This plate ends a finned condenser coil on its left and ties the casing together. Datum: middle tube row, casing floor, end of the fins.

Tubes: 72 of 9.52 mm copper, in three rows 25.98 mm apart, 24 to a row at 30 mm pitch. The middle row starts 17.5 mm up, the outer rows 32.5 mm. Their bends reach 25 mm beyond the fins.

Floor and top sheets are 740 mm apart. Each is fixed by 4.2 mm tapping screws 12 mm beyond the fins, 2 and 39 mm behind the middle row. A strap on top adds two, 17 and 39 mm in front. The fan shroud bears 50 mm behind the middle row, with screws 29 mm beyond the fins, at 40, 260, 480 and 700 mm up.

The plate carries about 4 kg of coil and 3.5 kg of fans, in damp indoor air. Yearly need: 200.

Everything the plate joins lies at right angles to it, so it becomes a shallow tray with its edges folded away from the fins. Galvanised sheet of 1.2 mm, cut by laser and folded, resists the damp and gives the tapping screws metal to bite.

The face is 100 x 740 mm. Front, top and bottom folds are 20 mm deep, which leaves 8 mm of sheet beyond the screws at 12 mm. The rear fold is 38 mm deep, because the shroud's screws lie 29 mm out; 9 mm remain beyond them. All screw holes are 3.2 mm, to be tapped by the screws themselves.

The 72 tube holes are 9.72 mm, 0.1 mm clear all round, so the tubes slide through before they are expanded into the fins. The load of 7.5 kg, about 74 N, is shared by many tubes and screws.

CAD program (CadQuery, mm):

```python
"""Left end plate. The middle tube row lies on x = 0, and y = 0 is 370 above the casing floor; once mirrored, x runs to the rear."""

import math
import cadquery as cq


def corners(w, h, about=(0, 0)):
    return [(about[0] + i * w / 2, about[1] + j * h / 2) for j in (-1, 1) for i in (-1, 1)]


RAIL = 30
PILOT = 3.2  # for tapping screws 4.2
CASTOR_H = 100
PAN_T = 3
PAN_Z = CASTOR_H + PAN_T
BASE_Z = PAN_Z + RAIL
FIN_L, CASING_LIP = 330, 20
CASING_T, FOOT_T, CASING_Y, CASING_DEEP, CASING_REAR_LIP, CASING_MARGIN = 1.2, 2, -292, 100, 38, 10
LINE_D = 9.52
TUBE_PITCH = 30
PACK_TUBES = 6
PACKS = 4
ROW_PITCH = TUBE_PITCH * math.cos(math.radians(30))
PACK_H = PACK_TUBES * TUBE_PITCH
CASING_Z, CASING_H = BASE_Z + FOOT_T, PACKS * PACK_H + 2 * CASING_MARGIN
CASING_MID, FINS_Z = CASING_Z + CASING_H / 2, CASING_Z + CASING_MARGIN
CASING_SCREWS = [(s * (FIN_L / 2 + 12), CASING_Y + y) for s in (-1, 1) for y in (2, 39)]
TIE_Y = -320
TIE_PITCH = 22
TIE_SCREWS = corners(2 * CASING_SCREWS[-1][0], TIE_PITCH, (0, TIE_Y))
SHROUD_SCREW_X, SHROUD_SCREWS_Z = 194, (-330, -110, 110, 330)


def coil_tube(row, k):
    """A condenser tube: behind the casing's middle, and above the fins' lower edge. Row 0 is the front one."""
    return (row - 1) * ROW_PITCH, (k + (0.25 if row == 1 else 0.75)) * TUBE_PITCH


def fold(plane, half, lips, t, width):
    """A folded strip whose section lies in the plane, with an inside radius of one thickness."""
    low, high = lips
    return (
        cq.Workplane(plane)
        .moveTo(-half, -low)
        .lineTo(-half, -2 * t)
        .tangentArcPoint((2 * t, 2 * t))
        .lineTo(half - 2 * t, 0)
        .tangentArcPoint((2 * t, -2 * t))
        .lineTo(half, -high)
        .lineTo(half - t, -high)
        .lineTo(half - t, -2 * t)
        .tangentArcPoint((-t, t))
        .lineTo(2 * t - half, -t)
        .tangentArcPoint((-t, -t))
        .lineTo(t - half, -low)
        .close()
        .extrude(width / 2, both=True)
    )


def make_right_end_plate():
    """The fins end at z = 0; x runs to the cabinet's front."""
    t, half = CASING_T, CASING_DEEP / 2
    tubes = [coil_tube(row, k) for row in range(3) for k in range(PACKS * PACK_TUBES)]
    plate = fold("XZ", half, (CASING_REAR_LIP, CASING_LIP), t, CASING_H - 4 * t).union(
        fold("YZ", CASING_H / 2, (CASING_LIP, CASING_LIP), t, CASING_DEEP - 4 * t)
    )
    tube_holes = (
        cq.Workplane("XY")
        .pushPoints([(-y, FINS_Z + z - CASING_MID) for y, z in tubes])
        .circle((LINE_D + 0.2) / 2)
        .extrude(CASING_LIP, both=True)
    )
    casing_pilots = (
        cq.Workplane("XZ")
        .pushPoints([(CASING_Y - y, FIN_L / 2 - x) for x, y in CASING_SCREWS if x > 0])
        .circle(PILOT / 2)
        .extrude(CASING_H, both=True)
    )
    tie_pilots = (
        cq.Workplane("XZ")
        .pushPoints([(CASING_Y - y, FIN_L / 2 - x) for x, y in TIE_SCREWS if x > 0])
        .circle(PILOT / 2)
        .extrude(-CASING_H)
    )
    shroud_pilots = (
        cq.Workplane("YZ")
        .pushPoints([(z, FIN_L / 2 - SHROUD_SCREW_X) for z in SHROUD_SCREWS_Z])
        .circle(PILOT / 2)
        .extrude(-CASING_DEEP)
    )
    return plate.cut(tube_holes).cut(casing_pilots).cut(tie_pilots).cut(shroud_pilots)


right = make_right_end_plate()

result = right.mirror("YZ")
```
